This propeller lifts one corner of a quadcopter. It turns anticlockwise seen from above, and should give 15 N at 28,000 rpm from 0.175 N m.

It drops over a 5 mm stud onto a flat metal seat 11 mm across; take that seat as z = 0. A flanged nylon-insert lock nut, 11.4 mm across, clamps it from above, and the stud's length calls for a hub 7 mm high. The drive is by friction alone. The next propeller's axis is 138 mm away and its disc is the same size, so the tips must stay within 66 mm of the axis.

Pilots clip branches and grass with it, and it should bend or nick before it shatters. It is a wearing part, so the price matters. 1,000 a year on new craft, plus spares.

Knocks and price point to a moulding in polycarbonate. Three blades reach 64.3 mm, which leaves over 9 mm between neighbouring discs.

Tip speed is 188 m/s. A blade of constant section would pull ½ρv² = 21 MPa at its root; bending from 5 N of lift comes on top, so a spin test must confirm it. Measured upright, the blade thins from 1.8 mm at the root to 0.9 mm at the tip; square to its slope, the root is about 1.6 mm thick. It is widest about 24 mm out. At 45 mm it stands at about 19 degrees. The nose is round, and the trailing edge is kept at 0.3 mm so the mould fills.

The hub is 13.5 mm across, with a 5.1 mm bore that opens slightly downward for draft. Three pockets from below keep its walls near 1.4 mm between the blades, to avoid sinks. At each blade's root a solid block about 4 mm thick remains, which may sink or hide a void, so the first mouldings should be cut open there. With a friction of 0.2 at 3.9 mm radius, the torque needs only some 225 N of clamp, but a gentle turn may be spent on the nylon's drag alone. The nut should be tightened 1 N m beyond that drag: this gives some 700 to 1,000 N, at least three times the need, and at most 20 MPa on the 50 mm² of hub that meet the seat. A hard pull would crush the plastic.

The part in CadQuery (millimetres):

```python
"""Propeller CCW."""

import math
import cadquery as cq

HUB_D, HUB_H, HUB_BORE, HUB_WALL, HUB_BAND, HUB_DRAFT = 13.5, 7, 5.1, 1.4, 2.9, 0.6
BLADES, BLADE_EDGE, BLADE_CAMBER, DRAFT = 3, 0.3, 0.04, 1  # an aerofoil with a round nose and a 0.3 trailing edge; its tail is kept full, to fill the mould
BLADE = [(4.5, 4.1, 6.1, -3.3, 1.1, 1.8), (10, 6.4, 6.4, -4.9, 0.7, 1.8), (17, 8.4, 6.6, -6.9, 0.4, 1.7), (24, 9.4, 6.6, -7.2, 0.5, 1.6), (31, 9.7, 6.5, -5.9, 0.8, 1.5), (38, 9.4, 6.2, -4.5, 1.2, 1.4),
         (45, 8.5, 5.7, -3.4, 1.7, 1.3), (51, 7.3, 5.2, -2.8, 2.1, 1.2), (56, 5.9, 4.7, -2.3, 2.4, 1.1), (60, 4.3, 4.2, -2, 2.6, 1.1), (62.7, 2.6, 3.6, -1.8, 2.7, 1),
         (64.3, 0.4, 3.1, -1.6, 2.8, 0.9)]  # radius; leading edge y, z; trailing edge y, z; thickness, measured along z


def blade_line(row, hand, s, side=0):
    """A point of a blade's section, s from trailing (0) to leading edge (1): on its back (side 1), its face (-1) or between them."""
    x, lead_y, lead_z, trail_y, trail_z, thick = row
    camber = 4 * BLADE_CAMBER * (lead_y - trail_y) * s * (1 - s)
    belly = math.sqrt(1 - s * s) * (BLADE_EDGE + 1.6 * math.sqrt(s) * (thick - 0.8 * BLADE_EDGE)) if side else 0  # thickest two fifths behind the nose
    return cq.Vector(x, hand * (trail_y + s * (lead_y - trail_y)), trail_z + s * (lead_z - trail_z) + camber + side * belly / 2)


CHORD = [(1 - math.cos(math.radians(a))) / 2 for a in range(0, 181, 20)]  # closer toward the edges


def blade_section(row, hand):
    back, face = ([blade_line(row, hand, s, side) for s in CHORD] for side in (1, -1))
    skin = back + face[-2::-1]
    return cq.Wire.assembleEdges([cq.Edge.makeSpline(skin, parameters=list(range(len(skin)))), cq.Edge.makeLine(face[0], back[0])])


def polar(radius, angle):
    return cq.Vector(radius * math.cos(math.radians(angle)), radius * math.sin(math.radians(angle)))


def hub_pocket(z):
    """One of three cored pockets that keep the hub's walls even, at height z."""
    lean = z * math.tan(math.radians(DRAFT))
    outside, inside = HUB_D / 2 - HUB_WALL - lean, HUB_BORE / 2 + HUB_WALL - 0.1 + lean
    middle, end_radius = (outside + inside) / 2, (outside - inside) / 2
    start_tip = polar(middle, 35) + polar(end_radius, 35 - 90)
    end_tip = polar(middle, 85) + polar(end_radius, 85 + 90)
    return (
        cq.Workplane("XY", origin=(0, 0, z))
        .moveTo(*polar(outside, 35).toTuple()[:2])
        .threePointArc(polar(outside, 60).toTuple()[:2], polar(outside, 85).toTuple()[:2])
        .threePointArc(end_tip.toTuple()[:2], polar(inside, 85).toTuple()[:2])
        .threePointArc(polar(inside, 60).toTuple()[:2], polar(inside, 35).toTuple()[:2])
        .threePointArc(start_tip.toTuple()[:2], polar(outside, 35).toTuple()[:2])
        .close()
        .val()
    )


hand = 1

lean = math.tan(math.radians(HUB_DRAFT))
blade = cq.Workplane(obj=cq.Solid.makeLoft([blade_section(row, hand) for row in BLADE]))
pocket = cq.Workplane(obj=cq.Solid.makeLoft([hub_pocket(0), hub_pocket(HUB_H - HUB_WALL)]))
prop = (
    cq.Workplane("XZ")
    .polyline([(HUB_BORE / 2 + HUB_H * lean, 0), (HUB_D / 2, 0), (HUB_D / 2, HUB_BAND), (HUB_D / 2 - (HUB_H - HUB_BAND) * lean, HUB_H), (HUB_BORE / 2, HUB_H)])
    .close()
    .revolve(360, (0, 0), (0, 1))
)
turns = [i * 360 / BLADES for i in range(BLADES)]
for turn in turns:
    prop = prop.union(blade.rotate((0, 0, 0), (0, 0, 1), turn))
for turn in turns:
    prop = prop.cut(pocket.rotate((0, 0, 0), (0, 0, 1), turn))

result = prop
```
